A robot's torso is closed by two thin ABS shells that meet edge to edge along each side. Left alone, the long edges would gape and step. One part per side has to line them up and hold them; 400 a year.

Datum: the inside face of the wall at the seam, level with the middle screw.

- Both walls are 3 mm thick and lean inward 1.5° away from the seam
- The part stays on the front shell; the back shell is slid on from behind and comes off for service
- Back shell's screws: M3 × 6, from outside, 9 mm behind the seam, at heights 0 and ±220
- A floor plate limits the part to 248 below the datum; the wall is free for 300 above
- A visitor may pull at the seam with 50 N

The job is a long, straight tongue: fixed ahead of the seam, free behind it. A bevelled ABS strip, sawn to length and drilled, needs no tool, and ABS bonds well to the ABS shell.

The section reaches 15 mm ahead of the seam for glue and 18 mm behind it for the back shell. It is 5 mm thick, which holds a short M3 insert. Ahead of the seam the outer face follows the 1.5° lean, so it lies flat on the front wall. Behind the seam it slopes 2.4° and so drops away from the back wall by up to 0.25 mm, and its last 2 mm are bevelled to guide the back shell on.

At 490 long it runs 25 mm past the outer screws and ends 3 mm above the floor plate.

The part in FreeCAD (millimetres):

```python
"""Seam strip."""

import FreeCAD as App
import Part
from FreeCAD import Vector
from math import radians, tan

TORSO_DRAFT = 1.5
LAP = (15, 18)
LAP_T = 5
LAP_L = 490
LAP_SCREWS = (-220, 0, 220)

DRAFT_LEAN = tan(radians(TORSO_DRAFT))
LAP_SECTION = [(LAP[0], -LAP[0] * DRAFT_LEAN), (0, 0), (2 - LAP[1], -LAP[1] * DRAFT_LEAN - 0.2), (-LAP[1], -2), (-LAP[1], -LAP_T), (LAP[0], -LAP_T)]
LAP_SEATS = [Vector(-LAP[1] / 2, -LAP[1] / 2 * DRAFT_LEAN, z) for z in LAP_SCREWS]
LAP_BORES = [Part.makeCylinder(4 / 2, LAP_T, at, Vector(DRAFT_LEAN, -1, 0)) for at in LAP_SEATS]


def make_seam_strip():
    points = [Vector(x, y, -LAP_L / 2) for x, y in LAP_SECTION]
    section = Part.Face(Part.makePolygon(points + points[:1]))
    strip = section.extrude(Vector(0, 0, LAP_L))
    return strip.cut(LAP_BORES)


result = make_seam_strip()
Part.show(result)
```
